A vacuum chamber's door has a round viewing window, fitted from outside. This part keeps the pane in place and its seal compressed while the chamber is at atmospheric pressure. 300 are needed a year.

The datum is a flat ledge in the door, 2.5 mm below its front face:

- The ledge lies between a 53 mm pocket and a 68.2 mm recess. It has three M2.5 threads, 6 mm deep, equally spaced on a 59 mm circle.
- The glass pane is 52 mm in diameter. With its seal correctly compressed, its front lies 0.5 mm below the ledge.
- A PTFE washer, 46.5 x 52.5 x 0.5 mm, covers the pane's edge.
- Behind the pane is an O-ring, 46 mm bore and 1.5 mm cord, to be held at 1.15 mm high.
- The view is 43 mm across and must stay clear, also at a slant.
- Under vacuum the atmosphere pushes the pane away from this part.
- Hands and cleaning cloths pass over it.

How far the O-ring is squeezed should not depend on how hard someone turns three small screws. The ring therefore lands metal to metal on the door's ledge. The washer fills the 0.5 mm left above the pane, and the cord is held at 1.15 of its 1.5 mm, a squeeze of 23%.

The ring is turned from aluminium tube, 68 mm outside and 46 inside, then drilled and anodised. The bore is 1.5 mm a side wider than the view, and a 1.2 mm bevel at its front opens it further for a slanting look. It still covers 3 mm of the pane's edge. The washer there presses almost opposite the O-ring, so clamping hardly bends the glass.

At 4 mm thick, the ring sinks the 2.5 mm screw heads flush, where a cloth can't catch, and keeps 1.5 mm of metal under them. An M2.5 x 6 screw then reaches 4.5 mm into the door, short of the thread's end.

The model, in CadQuery:

```python
"""Window ring."""

import cadquery as cq

CLEAR = {2.5: 2.9, 3: 3.4, 4: 4.5}  # ISO 273 clearance holes
EDGE = 0.4
RING_OD = 68
RING_ID = 46
RING_T = 4
RING_PCD = 59
RING_HEAD = 2.5
RING_BEVEL = 1.2
RING_HEAD_D = 5

ring = (
    cq.Workplane("XY")
    .circle(RING_OD / 2)
    .circle(RING_ID / 2)
    .extrude(RING_T)
)
ring = ring.faces(">Z").edges(cq.selectors.RadiusNthSelector(0)).chamfer(RING_BEVEL)
ring = ring.faces(">Z").edges(cq.selectors.RadiusNthSelector(-1)).chamfer(EDGE)
ring = (
    ring.faces(">Z")
    .workplane(origin=(0, 0, RING_T))
    .polarArray(RING_PCD / 2, 90, 360, 3)
    .cboreHole(CLEAR[2.5], RING_HEAD_D, RING_HEAD)
)

result = ring
```
